At 1,920 a year this is the most numerous turned part of our mecanum carts, so keep it simple. It sits on each end of a roller's fixed axle. Measure from the axle's end, inwards:

- 0 to 3 mm: the wheel's side plate holds this length in a cradle 22.1 wide, which takes up to 5.4 kN across the axis.
- 4.5 to 8.5: a shaft seal, 22 x 30 x 4, turns with the roller. Its lip must run on something hard and smooth.
- 11.55: here a needle thrust bearing for a 17 mm shaft, 30 outside, needs its raceway. It brings 3.1 kN along the axis.

The axle's seat is 17.02 mm in diameter, and everything from 4.5 inwards lies in a 30 mm bore that turns. The roller's end play of 0.2 mm depends on this part's length. Grease inside, floor dust outside.

Three jobs lie in a row on one short length: foot, seal land and raceway. A washer, a sleeve and a spacer could share them, but their tolerances would add up in an end play of 0.2 mm. One collar, 11.55 mm long, has a single length to hold.

Needles need a hard raceway, so I take 100Cr6: turned from bearing tube, hardened through, then ground on both faces, in the bore and where the seal runs.

The barrel is 22 mm outside, which fits both the seal and the cradle. The inner end widens to a flange of 29 x 2.5 mm as raceway; it clears the turning bore by 0.5 mm and ends about half a millimetre before the seal. With a 17 mm bore the collar is pressed on by 0.02 mm, flush with the axle's end, so its place needs no measuring. Lead-ins of 0.8 mm keep the seal's lip and the press fit from being scraped.

CAD program (CadQuery, mm):

```python
"""Thrust collar. Pressed on flush with the axle's end. It is raceway, seal land and the axle's foot in the plate."""

import cadquery as cq

ROLLER_L = 162
THRUST_BORE = 17
THRUST_CAGE_T = 2
THRUST_WASHER_T = 2.75
THRUST_DEPTH, END_PLAY = 12, 0.2  # of the recess that holds thrust bearing and seal; the play at each end is set within the roller, whatever the plates do
COLLAR_HUB = 22
COLLAR_FLANGE = 29
COLLAR_FLANGE_T = 2.5
AXLE_L = 171
THRUST_Z = ROLLER_L / 2 - THRUST_DEPTH
RACE_Z = THRUST_Z + THRUST_WASHER_T + THRUST_CAGE_T + END_PLAY
COLLAR_L = AXLE_L / 2 - RACE_Z


def half_section(*points):
    """The half section of a turned piece, as (diameter, z)."""
    return cq.Workplane("XZ").polyline([(d / 2, z) for d, z in points]).close()


def collar_section(stock=0):
    """z = 0 is the thrust bearing's raceway. stock: what is left on for grinding."""
    bore, hub, low, top = THRUST_BORE - 2 * stock, COLLAR_HUB + 2 * stock, -stock, COLLAR_L + stock
    lead, edge = 0.8 + 3 * stock, 0.3 + 2 * stock  # lead-ins for the seal and the axle, and the bore's broken edge
    return half_section((bore + lead, low), (COLLAR_FLANGE, low), (COLLAR_FLANGE, COLLAR_FLANGE_T), (COLLAR_HUB + 1, COLLAR_FLANGE_T), (hub, COLLAR_FLANGE_T + 0.5 - stock),
                        (hub, top - lead), (hub - lead, top), (bore + 2 * edge, top), (bore, top - edge), (bore, low + lead))


collar = collar_section().revolve(360, (0, 0, 0), (0, 1, 0))

result = collar
```
